Under each rotor pod of a toy quadcopter hangs a small motor that needs a housing. Datum: the rotor axis, z up from the body's seam, u outward from the body's centre.

The motor is 8.5 mm across, stands at u −11.25 and ends at z −21. A press fit holds its upper end in the drive carrier, against a deck at z −1; the carrier's socket round it is 10.3 mm across and reaches down to z −7. Your part must keep it from working down and steady its tail. Two 0.8 mm leads leave the lower end and must come back up inside, inboard of the motor. On the axis a 6.9 mm tube and a turning shaft head reach down to z −10.4.

The pod's opening follows both: 5.05 mm radius round the axis, 6.45 mm round u −13.2. Two pads at z −5.7, at u −10.2, ±8.4 mm across, take 1.7 mm screws. A guard's yoke lies 7.1 mm from the axis on the outer side. Stay above z −32.

The winding gives off 0.75 W in hover, in the rotor's downwash. 400,000 a year.

The housing carries almost no load, so it is a light cup of polypropylene, moulded with 0.8 mm walls. Its egg-shaped outline follows the pod's opening with 0.15 mm to spare and rises 1.5 mm into it.

Two ribs on the floor bear on the motor's end at z −21. Their horns reach 3 mm higher round the can, in an 8.55 mm bore, and steady the tail. A 4 mm gap in the inner rib lets the leads through, and they rise in the 3 mm between motor and wall.

For the 0.75 W of heat, each flank has three windows of 2.4 x 12.5 mm beside the can, open to the downwash. The ribs stand between them, so they block no air.

Two ears, 1 mm thick, take the screws. The outer end tapers up from z −24.5 to −12.5, since only the shaft's head is there. The lowest point is z −26.3.

The model, in build123d:

```python
"""Motor cover."""

import math
from build123d import *

DRAFT = 0.7
CLEAR_D = 1.9
NECK_SCREWS = [(-10.2, 8.4), (-10.2, -8.4)]  # they clamp motor cover, carrier and both shells
SOLE = -5.7  # the pads under a pod, which carry guard and motor cover
MODULE = 0.3
PINION_TEETH = 11
GEAR_TEETH = 64
CENTRES = MODULE * (PINION_TEETH + GEAR_TEETH) / 2
MOTOR_D = 8.5
MOTOR_L = 20
DECK = 1
COVER_NOSE_R, COVER_TAIL_R, COVER_TAIL_U, COVER_TOP, COVER_WALL, EAR_D, EAR_T = 4.9, 6.3, -13.2, -4.2, 0.8, 4.4, 1
WINDOW_W, WINDOW_H, WINDOW_PITCH, WINDOW_Z = 2.4, 12.5, 3.7, -16
CRADLE_D, CRADLE_H, CRADLE_GAP = MOTOR_D + 0.05, 3, 4
COVER = [(SOLE, 0, 0), (-12.5, 0, 0.2), (-24.5, -9.5, 0.6), (-26.3, -10.5, 1.9)]  # height, u of the nose, how far drawn in
COVER_HOLLOW = [(0, 0, 1), (0, -0.25, 1), (0.6, 0, 1), (1.2, 0, 0.6)]  # how far the inside departs from these, in walls


def boss(d, tip, root, draft=DRAFT):
    """A round boss or core pin, d across at the height tip, and drafted toward the height root."""
    plane = Plane((0, 0, tip), z_dir=(0, 0, root - tip))
    if not draft:
        return Solid.make_cylinder(d / 2, abs(root - tip), plane)
    return Solid.make_cone(d / 2, d / 2 + abs(root - tip) * math.tan(math.radians(draft)), abs(root - tip), plane)


def pad(length, width, tip, root, corner=0, draft=DRAFT):
    """A rib or block, length x width at the height tip, and drafted toward the height root."""
    grow = abs(root - tip) * math.tan(math.radians(draft))
    with BuildPart() as block:
        with BuildSketch(Plane((0, 0, root), x_dir=(1, 0, 0), z_dir=(0, 0, tip - root))):
            if corner:
                RectangleRounded(length + 2 * grow, width + 2 * grow, corner + grow)
            else:
                Rectangle(length + 2 * grow, width + 2 * grow)
        extrude(amount=abs(root - tip), taper=draft)
    return block.part


def egg(nose_u=0.0, inset=0.0):
    """The outline round a pod's shaft tube and motor."""
    nose, tail = COVER_NOSE_R - inset, COVER_TAIL_R - inset
    lean = (tail - nose) / (nose_u - COVER_TAIL_U)
    side = math.sqrt(1 - lean**2)
    a, b = (nose_u + nose * lean, nose * side), (COVER_TAIL_U + tail * lean, tail * side)
    with BuildSketch() as outline:
        with BuildLine():
            ThreePointArc((a[0], -a[1]), (nose_u + nose, 0), a)
            Line(a, b)
            ThreePointArc(b, (COVER_TAIL_U - tail, 0), (b[0], -b[1]))
            Line((b[0], -b[1]), (a[0], -a[1]))
        make_face()
    return outline.face()


def cover_body(inset):
    with BuildPart() as body:
        rows = [[size + inset * share for size, share in zip(row, shares)] for row, shares in zip(COVER, COVER_HOLLOW)]
        loft([Pos(0, 0, z) * egg(nose, drawn) for z, nose, drawn in rows], ruled=True)
        loft([Pos(0, 0, SOLE) * egg(0, inset), Pos(0, 0, COVER_TOP) * egg(0, inset)], ruled=True)
    return body.part


def cover_windows():
    """Three windows, through both flanks, which let the propeller's wash cool the motor."""
    with BuildPart() as windows:
        with BuildSketch(Plane.XZ):
            with Locations((-CENTRES, WINDOW_Z)), GridLocations(WINDOW_PITCH, 0, 3, 1):
                SlotOverall(WINDOW_H, WINDOW_W, rotation=90)
        extrude(amount=COVER_TAIL_R + 2, both=True)
    return windows.part


def motor_cradle():
    """Two ribs bear on the motor's end and hold it against the deck; their four horns locate its tail. The leads pass a gap in the inner one."""
    seat = -DECK - MOTOR_L
    with BuildPart() as cradle:
        with Locations((-CENTRES, 0)):
            with GridLocations(WINDOW_PITCH, 0, 2, 1):
                add(pad(COVER_WALL, 2 * COVER_TAIL_R, seat + CRADLE_H, COVER[-1][0]))
            add([boss(CRADLE_D, seat, seat + CRADLE_H + 1), boss(CRADLE_D, seat + CRADLE_H - 1, seat + CRADLE_H + 1, 15)], mode=Mode.SUBTRACT)
            with Locations((-WINDOW_PITCH / 2, 0)):
                add(pad(2 * COVER_WALL, CRADLE_GAP, COVER[-1][0], seat + 1), mode=Mode.SUBTRACT)
    return cradle.part


with BuildPart() as cover:
    add(cover_body(0))
    with BuildSketch(Plane.XY.offset(SOLE)):
        with Locations((NECK_SCREWS[0][0], 0)):
            SlotCenterToCenter(2 * NECK_SCREWS[0][1], EAR_D, rotation=90)
        with Locations(*NECK_SCREWS):
            Circle(CLEAR_D / 2, mode=Mode.SUBTRACT)
    extrude(amount=-EAR_T)
    add([cover_body(COVER_WALL) - motor_cradle(), cover_windows()], mode=Mode.SUBTRACT)
    with Locations((COVER_TAIL_U + 0.1, 0, COVER[-1][0])), GridLocations(3.4, 0, 2, 1):
        add(pad(1.2, 3.6, 2 * COVER_WALL, -0.1, 0.5), mode=Mode.SUBTRACT)

result = cover.part
```
